Cutting and stirring in a hand blender's foot are the work of this one part, spinning at up to 15,000 rpm. Datum: the underside of its centre; up is toward the open rim of the bell.

- Shaft: a 3.2 mm square with corners on a 4.2 mm circle, standing on a shoulder 4.67 mm across. Its end is riveted over 1 mm of thickness and swells by 0.1 mm.
- Rim plane at +10 mm: stay at least 5 mm below it, with 0.25 mm of end play.
- Bell's wall: 27.5 mm from the axis; keep 5 mm clear.
- Boss under the centre: top at -2 mm, 14.4 mm across.
- Turns clockwise seen from the rim; 1 N m at stall.
- Little thrust along the shaft.
- Boiling, salty and acid food; keeps its edge. 200,000 a year.

An edge that lasts in food calls for hardenable stainless, so 420 strip, 1 mm thick: pierced, trimmed and bent in a progressive die, hardened, and ground last.

Two curved wings leave a 10.2 mm centre and span 39.9 mm, about 7.5 mm from the wall. Their convex edges lead, so food slides outward along them, and carry 30° bevels with a 0.05 mm land.

One wing rises 11° and the other dips 11°. They cut at two levels, and their thrusts largely cancel. The rising tip stays 6.1 mm inside the rim with the end play taken up. The wings are alike but for the side to which they are bent and bevelled, so the centre of mass lies on the axis.

The hole is a 3.3 mm square with rounded corners, 0.1 mm over the shaft's end, which riveting fills. The bends have a 1.6 mm inside radius, to spare the strip from cracking.

CAD program (FreeCAD, mm):

```python
"""Blade. One wing rises toward the rim and one dips away from it; their bevels face each other.

z = 0 is the middle of the centre's thickness, 0.5 mm above its underside.
"""

from math import radians, sqrt, tan

import FreeCAD as App
import Part
from FreeCAD import Vector

BLADE_T = 1
HUB_D = 10.2
EDGE_CENTRE, EDGE_R = Vector(5.5, 11, 0), 15
BACK_CENTRE, BACK_R = Vector(7, 18, 0), 15.7
TIP_R, ROOT_R = 1.1, 1
BEND_X, BEND_R, BEND_K, WING_TILT = 5.5, 1.6, 0.43, 11
EDGE_ANGLE, EDGE_LAND = 30, 0.05  # the rising wing's bevel lies underneath
TENON_D, TENON_FLATS, TENON_PLAY = 4.2, 3.2, 0.1  # square; riveting closes the play

ORIGIN, Z_AXIS = Vector(0, 0, 0), Vector(0, 0, 1)


def rise(run, angle):
    return run * tan(radians(angle))


def lower_point(centre, radius, x):
    """The point at x on the lower half of a circle."""
    return Vector(x, centre.y - sqrt(radius**2 - (x - centre.x) ** 2), 0)


def wing_outline():
    # The tip's arc touches the edge's circle from inside and the back's from outside
    along = BACK_CENTRE - EDGE_CENTRE
    distance = along.Length
    along.normalize()
    across = Vector(along.y, -along.x, 0)
    edge_reach, back_reach = EDGE_R - TIP_R, BACK_R + TIP_R
    a = (edge_reach**2 - back_reach**2 + distance**2) / (2 * distance)
    tip = EDGE_CENTRE + along * a + across * sqrt(edge_reach**2 - a**2)

    to_edge = (tip - EDGE_CENTRE) * (1 / edge_reach)
    to_back = (BACK_CENTRE - tip) * (1 / back_reach)
    outward = to_edge + to_back
    outward.normalize()
    tip_edge = tip + to_edge * TIP_R
    tip_back = tip + to_back * TIP_R

    wing_root = TENON_D / 2 + 1
    root_edge = lower_point(EDGE_CENTRE, EDGE_R, wing_root)
    root_back = lower_point(BACK_CENTRE, BACK_R, wing_root)
    edge_middle = lower_point(EDGE_CENTRE, EDGE_R, EDGE_CENTRE.x)
    back_middle = lower_point(BACK_CENTRE, BACK_R, BACK_CENTRE.x)
    return Part.Wire([
        Part.Arc(root_edge, edge_middle, tip_edge).toShape(),
        Part.Arc(tip_edge, tip + outward * TIP_R, tip_back).toShape(),
        Part.Arc(tip_back, back_middle, root_back).toShape(),
        Part.LineSegment(root_back, root_edge).toShape(),
    ])


def blade_blank():
    """The blade in the flat: the convex edges lead."""
    base = Vector(0, 0, -BLADE_T / 2)
    wing = Part.Face(wing_outline()).translated(base).extrude(Vector(0, 0, BLADE_T))
    hub = Part.makeCylinder(HUB_D / 2, BLADE_T, base)
    blank = hub.multiFuse([wing, wing.rotated(ORIGIN, Z_AXIS, 180)]).removeSplitter()
    # Upright edges where the wings meet the hub
    roots = [
        e
        for e in blank.Edges
        if abs(e.CenterOfMass.z) < BLADE_T / 4
        and abs(e.CenterOfMass.x) < HUB_D / 2
        and abs(e.CenterOfMass.y) > 1
    ]
    return blank.makeFillet(ROOT_R, roots).cut(tenon(TENON_PLAY))


def tenon(play):
    flats = TENON_FLATS + play
    bar = Part.makeBox(flats, flats, 2 * BLADE_T, Vector(-flats / 2, -flats / 2, -BLADE_T))
    return Part.makeCylinder((TENON_D + play) / 2, 2 * BLADE_T, Vector(0, 0, -BLADE_T)).common(bar)


BEND_L = radians(WING_TILT) * (BEND_R + BEND_K * BLADE_T)
BEND_AXIS = (Vector(BEND_X, 0, BLADE_T / 2 + BEND_R), Vector(0, -1, 0))

bevel = rise(BLADE_T - EDGE_LAND, 90 - EDGE_ANGLE)
flat = blade_blank()

edge_cone = Part.makeCone(
    EDGE_R - bevel,
    EDGE_R - bevel + rise(BLADE_T, 90 - EDGE_ANGLE),
    BLADE_T,
    EDGE_CENTRE + Vector(0, 0, -BLADE_T / 2),
    Z_AXIS,
)
wing_space = Part.makeBox(
    4 * HUB_D, 4 * HUB_D, 4 * BLADE_T, Vector(BEND_X + BEND_L, -2 * HUB_D, -2 * BLADE_T)
)
wing = (
    flat.common(wing_space)
    .common(edge_cone)
    .translated(Vector(-BEND_L, 0, 0))
    .rotated(*BEND_AXIS, WING_TILT)
)

blade = flat.common(
    Part.makeBox(2 * BEND_X, 2 * HUB_D, 2 * BLADE_T, Vector(-BEND_X, -HUB_D, -BLADE_T))
)
bend_face = max(blade.Faces, key=lambda f: f.CenterOfMass.x)
bend = bend_face.revolve(*BEND_AXIS, WING_TILT)
half = bend.fuse(wing)
blade = blade.fuse(half).fuse(half.mirror(ORIGIN, Z_AXIS).rotated(ORIGIN, Z_AXIS, 180))

result = blade.removeSplitter()
Part.show(result)
```
